A bank of 52 tape feeders and the cutter for their spent tape share one base plate, which spans an open waste bay 886 mm wide in a machine's iron deck; 120 are needed a year. From the bay's middle (x = 0), its closed end (y = 0, outward) and the deck (z = 0), 8 mm pins belong at x = ±457, y = 185 mm, and posts stand at z = 44: two at x = ±438, 24 mm wide, from y = 5 to 385, and one at x = 0 from y = 225 to 385, which brings up to 740 N. Tapes fall through within x = ±412, y = 31 to 63; underneath hang a fixed blade (y = 5 to 37), the moving blade's guides and a cylinder (x = ±60, y = 166 to 266), which must keep a 0.04 mm shear gap; iron bridges stand at x = ±505, a cover at y = 410, and the hall varies by 6 °C.

The plate is both a beam over the bay and the reference for the cutter. I mill it from thick 6061 plate and anodise it. Its underside is one plane, on which both the blade and the guides lie, so no step between seats adds to the shear gap.

At 44 mm thick it sags about 740 x 886³/(48 x 69,000 x 2.2 x 10⁶) = 0.07 mm under the middle post.

The tapes fall through a slot of 830 x 33 mm. It parts the strip that holds the fixed blade from the plate that carries the middle post and the guides. The strip turns with the plate's ends and so follows three quarters of the sag; the other quarter, 740 x 886³/(192 x 69,000 x 2.2 x 10⁶) = 0.02 mm, would open the shear gap in the middle to 0.06 mm. So a web 4 mm wide crosses the slot at x = 0, in the 8 mm between the two middle tapes, and both sides sag together. To draw the strip down, 25 mm wide, it takes 192 x 69,000 x 0.18 x 10⁶ x 0.02/830³ = 83 N. Under that the web itself bends only 83 x 33³/(3 x 69,000 x 28,400) = 0.0005 mm, so the gap stays at 0.04 mm under full load. All the slot's corners have a radius of 2 mm, milled from both faces. Beside the web, 2 mm from a tape, 11 mm corners would reach 11 - √(11² - 9²) = 4.7 mm into its way; at the slot's ends, 3 mm from the outermost tapes, they would reach 11 - √(11² - 8²) = 3.5 mm in and could catch them. Two pockets from below, 34 mm deep, take out about 8 kg where nothing is mounted. They leave solid metal under all three posts.

Six M8 screws hold the plate along its two ends, the only places where it meets the deck. One pin has a round hole. The other has a slot 2 mm longer than the pin, since aluminium outgrows the iron by 12 x 10⁻⁶ x 914 x 6 = 0.07 mm. That slot guides only in the lowest 12 mm and is opened to 11 mm above, so its slim cutter need not reach through the plate.

The part in CadQuery (millimetres):

```python
"""Bank sole. Here the deck is z = 605 and the bay's closed end y = -515; outward is -y."""

import cadquery as cq

BOTH = (-1, 1)
PITCH = {5: 0.8, 6: 1, 8: 1.25}
CLEARANCE = {5: 5.5, 6: 6.6, 8: 9}
CAP_HEAD = {5: (8.5, 4), 6: (10, 5), 8: (13, 6)}  # across, key


class Screws:
    """A set of like screws at places on a joint face: grip is what they clamp, sink the counterbore's depth."""

    def __init__(self, d, length, grip, places, sink=0):
        self.d = d
        self.length = length
        self.grip = grip
        self.places = places
        self.sink = sink


class Dowels:
    """A set of like pins, which stand deep in the base at places on a joint face."""

    def __init__(self, d, length, deep, places):
        self.d = d
        self.length = length
        self.deep = deep
        self.places = places


def about(half, middle=0):
    return (middle - half, middle + half)


def mid(span):
    return (span[0] + span[1]) / 2


def sided(span, side):
    return (side * span[0], side * span[1])


def inset(span, by):
    return (span[0] + by, span[1] - by)


def row(count, pitch, middle=0):
    return [middle + (k - (count - 1) / 2) * pitch for k in range(count)]


def grid(us, vs):
    us, vs = (w if isinstance(w, (list, tuple)) else [w] for w in (us, vs))
    return [(u, v) for u in us for v in vs]


SHEET = 2
BASE_Z = (110, 605)
DECK = BASE_Z[1]
SOLE_X, SOLE_Y, SOLE_Z, TAPE_SLOT_Y, TAPE_HALF = 468, (-910, -520), (DECK, 649), (-578, -545), 415
BANK_X = 450
BANK_Y = (-900, SOLE_Y[1])
POST_T = 24
MID_POST_Y = (BANK_Y[0], -740)
POSTS_X = about(BANK_X - POST_T / 2)
APRON_T = 3
BLADE_X = 422
BLADE_T = 6
MOVING_BLADE_Y = (-680, -600)
GIB_X = (TAPE_HALF, 440)
GIB_Y = -605
BACK_GIBS_X = row(4, 166)
BACK_GIB_Y = (-728, TAPE_SLOT_Y[0] - 1)
BACK_GIB_JAW_Y = (MOVING_BLADE_Y[0] - 4, MOVING_BLADE_Y[1] - 10)
CUTTER_Y = (-781, -681)
SOLE_POCKET_TOP = SOLE_Z[1] - 10
TAPE_WEB, TAPE_SLOT_R = 4, 2  # the web makes the fixed blade's strip sag with the plate; the corners end short of the tapes
SOLE_SCREWS = Screws(8, 50, 35, grid(about(457), (-850, -770, -560)), 9)
SOLE_DOWELS, SOLE_SLOT_H, SOLE_RELIEF_D = Dowels(8, 60, 16, grid(about(457), -700)), 12, 11
POST_SCREWS = Screws(8, 140, 123, grid(POSTS_X, (-830, -620)) + grid(0, mid(MID_POST_Y)))
APRON_SCREWS = Screws(5, 12, APRON_T, grid(about(300), -895))
CHUTE_SCREWS = Screws(5, 10, SHEET, grid(about(250), 630))
FIXED_BLADE_SCREWS = Screws(5, 12, BLADE_T, grid(row(3, 380), -530))
BACK_GIB_SCREWS = Screws(6, 45, 33, grid(BACK_GIBS_X, inset((BACK_GIB_Y[0], BACK_GIB_JAW_Y[0]), 10)))
GIB_SCREWS = Screws(6, 25, 13, grid(about(mid((BLADE_X, GIB_X[1]))), about(50, GIB_Y)))
GUARD_TOP_SCREWS = Screws(5, 12, SHEET + APRON_T, grid(about(200), -895))
CUTTER_SCREWS = Screws(8, 50, 38, [(s * 28, mid(CUTTER_Y) + s * 30) for s in BOTH])
DOWEL_SLIP, DOWEL_PLAY, DOWEL_SLOT_R = 2, 0.05, 3.5  # the first pin of each pair stands in a slot, so much longer and wider than itself


def oblong(x, y, z, radius):
    """A block over three spans, with its upright edges rounded."""
    return (
        cq.Workplane("XY", origin=(mid(x), mid(y), z[0]))
        .rect(abs(x[1] - x[0]), abs(y[1] - y[0]))
        .extrude(z[1] - z[0])
        .edges("|Z")
        .fillet(radius)
    )


def tap(body, plane, origin, way, *sets):
    """Tapped holes: the thread runs 1.5 pitches past the screw's tip, and the core hole 2 more."""
    for s in sets:
        pitch, reach = PITCH[s.d], s.length - s.grip
        for d, depth in ((s.d, reach + 1.5 * pitch), (round(s.d - pitch, 1), reach + 3.5 * pitch)):
            holes = cq.Workplane(plane, origin=origin).pushPoints(s.places).circle(d / 2).extrude(way * depth)
            body = body.cut(holes)
    return body


def dowel_slot(pins):
    """The spans of the slot round the first of two pins. It points at the second, and leaves their distance free to stray and to grow with warmth."""
    first, second = pins.places
    return [about((pins.d + (DOWEL_PLAY if a == b else DOWEL_SLIP)) / 2, a) for a, b in zip(first, second)]


sole = (
    cq.Workplane("XY", origin=(0, mid(SOLE_Y), DECK))
    .rect(2 * SOLE_X, SOLE_Y[1] - SOLE_Y[0])
    .extrude(SOLE_Z[1] - DECK)
)
for s in BOTH:
    sole = sole.cut(oblong(sided((TAPE_WEB / 2, TAPE_HALF), s), TAPE_SLOT_Y, SOLE_Z, TAPE_SLOT_R))
    sole = sole.cut(oblong(sided((80, 400), s), (-870, BACK_GIB_Y[0] - 7), (DECK, SOLE_POCKET_TOP), 20))

sole = sole.cut(oblong(*dowel_slot(SOLE_DOWELS), SOLE_Z, DOWEL_SLOT_R))
sole = (
    sole.faces(">Z").workplane(origin=(0, 0, 0))
    .pushPoints(SOLE_DOWELS.places[:1])
    .hole(SOLE_RELIEF_D, SOLE_Z[1] - DECK - SOLE_SLOT_H)
    .faces(">Z").workplane(origin=(0, 0, 0))
    .pushPoints(SOLE_DOWELS.places[1:])
    .hole(SOLE_DOWELS.d)
    .faces(">Z").workplane(origin=(0, 0, 0))
    .pushPoints(SOLE_SCREWS.places)
    .cboreHole(CLEARANCE[SOLE_SCREWS.d], CAP_HEAD[SOLE_SCREWS.d][0] + 1, SOLE_SCREWS.sink)
)

sole = tap(sole, "XY", (0, 0, SOLE_Z[1]), -1, POST_SCREWS)
sole = tap(sole, "XZ", (0, SOLE_Y[1], 0), 1, CHUTE_SCREWS)
# In its underside.
sole = tap(
    sole, "XY", (0, 0, DECK), 1,
    APRON_SCREWS, GUARD_TOP_SCREWS, FIXED_BLADE_SCREWS, CUTTER_SCREWS, BACK_GIB_SCREWS, GIB_SCREWS,
)

result = sole
```
